- Joins the piston rod of a robot's counterbalance to a pin in the link arm.
- Measured from the pin's axis, the rod's shoulder is 90 mm away. Beyond the shoulder the rod has an M24 thread that reaches 36 mm toward the pin.
- The pin carries a spherical plain bearing of 47 mm outside diameter. Its outer ring is 18 mm wide and its inner ring 22. The bearing sits midway in a slot of the arm.
- The slot is 52 mm wide, and its end wall stays 60 mm from the pin's axis.
- On one side of the bearing a spacer of 35.5 mm diameter lies on the pin; on the other, the pin itself is 36 mm thick.
- Load: a steady pull of 28 kN, which never reverses.
- Volume: 800 a year. Dusty air; no greasing.

Two fits matter: the rod's thread and the bearing's seat. I mill the eye from a C45 block, 44 mm thick, which leaves 4 mm on each side in the slot. It is 84 mm round the bearing and narrows to 64 at the rod.

The bearing's seat is bored from one side to 46.98 mm, a light press. It ends at a shoulder with a 38 mm hole, so the bearing is pressed home to a fixed depth and lies in the middle. The 38 mm hole clears the spacer.

The M24 thread is 41 mm deep, 5 more than the rod needs, so the rod tightens on its shoulder and not in the hole's end. About 12 mm of steel remain between the drill's point and the seat. Beside the bearing the section is 1,745 mm², so the pull gives only 16 MPa there. The outside is painted.

The model, in CadQuery:

```python
"""Rod eye."""

import math
import cadquery as cq

SHOULDER_X, SHOULDER_Z = 410, 865
POSE = {"A1": -8, "A2": -40, "A3": 57, "A4": 0, "A5": 113, "A6": 0}
LINK = cq.Location((SHOULDER_X, 0, SHOULDER_Z)) * cq.Location((0, 0, 0), (0, 1, 0), POSE["A2"])  # z runs up the link arm
LEAD_IN = 0.5  # chamfer of turned edges and of seats
PITCH = {3: 0.5, 4: 0.7, 5: 0.8, 6: 1, 8: 1.25, 10: 1.5, 12: 1.75, 16: 2, 24: 3}  # of coarse threads, by size

PIVOT = (-384, 781)
ROD_PIN = (-173, -19)
CYLINDER_Y = -275
PIVOT_CENTRE = (PIVOT[0], CYLINDER_Y, PIVOT[1])
PIN_CENTRE = (LINK * cq.Location((ROD_PIN[0], CYLINDER_Y, ROD_PIN[1]))).toTuple()[0]
CYLINDER_SPAN = math.dist(PIN_CENTRE, PIVOT_CENTRE)
EYE_BEARING = (30, 47, 22, 18)
ROD_THREAD = 24
ROD_END = 90
ROD_SHOULDER, ROD_REACH = round(CYLINDER_SPAN - ROD_END, 1), 36
ROD_EYE_R, ROD_EYE_HALF, ROD_EYE_FOOT = 42, 22, ROD_SHOULDER - CYLINDER_SPAN
ROD_EYE = [
    (ROD_EYE_FOOT, -32),
    (-56, -32),
    (-24, -ROD_EYE_R),
    (ROD_EYE_R, -ROD_EYE_R),
    (ROD_EYE_R, ROD_EYE_R),
    (-24, ROD_EYE_R),
    (-56, 32),
    (ROD_EYE_FOOT, 32),
]
ROD_EYE_ROUNDS = [(-56, 25), (-24, 40), (ROD_EYE_R, ROD_EYE_R - 1)]  # x of the corners, radius

eye = cq.Workplane("XZ").polyline(ROD_EYE).close().extrude(ROD_EYE_HALF, both=True)
for x, radius in ROD_EYE_ROUNDS:
    eye = eye.edges("|Y").filter(lambda e: abs(e.Center().x - x) < 0.01).fillet(radius)

# the bearing's seat, open towards -y, and the bore behind it
eye = (
    eye.faces("<Y")
    .workplane(origin=(0, 0, 0))
    .cboreHole(38, EYE_BEARING[1] - 0.02, ROD_EYE_HALF + EYE_BEARING[3] / 2)
    .faces("<Y")
    .edges("%CIRCLE")
    .edges(cq.selectors.RadiusNthSelector(0))
    .chamfer(LEAD_IN)
)

# a thread is plain, with its tap drill running on under it
pitch, depth = PITCH[ROD_THREAD], ROD_REACH + 5
eye = (
    eye.faces("<X")
    .workplane(origin=(0, 0, 0))
    .cboreHole(ROD_THREAD - pitch, ROD_THREAD, depth, depth + 2.5 * pitch)
)

result = eye
```
